- Shows the maker's name and the ratings on the back of a show robot.
- It lies on a flat recess in a painted nylon moulding. The flat measures about 135 × 90 mm inside its rounded edges.
- Four M3 threaded inserts are set in the moulding, on a rectangle of 116 × 66 mm centred on the flat.
- No load beyond wiping and the odd scrape. It is used indoors, at a height where people's hands and sleeves brush past.
- It must be replaceable without harming the moulding.
- 12 a year.

Only looks, handling and the four inserts matter here. The plate is 128 × 78 mm, which leaves a 6 mm margin beyond the screw centres and keeps it inside the flat all round. Corners of 5 mm radius don't catch sleeves.

Aluminium sheet of 1.21 mm stays flat between the screws and doesn't rust where the paint gets scratched. Laser cutting suits a dozen a year, since a punch tool would never pay. Tumbling then breaks the edges before painting. A plain painted plate shows neither name nor ratings, so both are laser-engraved through the dark grey paint to the bare metal before it is fitted, in letters at least 3 mm high and clear of the screw heads. Wiping doesn't take them off. The engraving removes only paint, so the program leaves it out, and the lettering goes to the engraver as a drawing of its own. The 3.4 mm holes leave the M3 screws a little room for the inserts' position, and the plate unscrews when it has to be changed.

The part in OpenSCAD (millimetres):

```openscad
// Data plate.

$fn = 96;

data_plate = [128, 78, 1.21];
data_screws = [116, 66];
corner_r = 5;
clear_m3 = 3.4;  // clearance hole
sides = [-1, 1];  // both ways from the middle
eps = 0.01;

// The four corners of a rectangle.
module grid(size) {
    for (u = sides, v = sides)
        translate([u * size[0] / 2, v * size[1] / 2])
            children();
}

module plate() {
    difference() {
        linear_extrude(data_plate[2])
            offset(r = corner_r)
                square([data_plate[0] - 2 * corner_r, data_plate[1] - 2 * corner_r], center = true);
        grid(data_screws)
            translate([0, 0, -eps])
                cylinder(d = clear_m3, h = data_plate[2] + 2 * eps);
    }
}

// After painting, the name and the ratings are laser-engraved through the paint; the metal keeps this shape
plate();
```
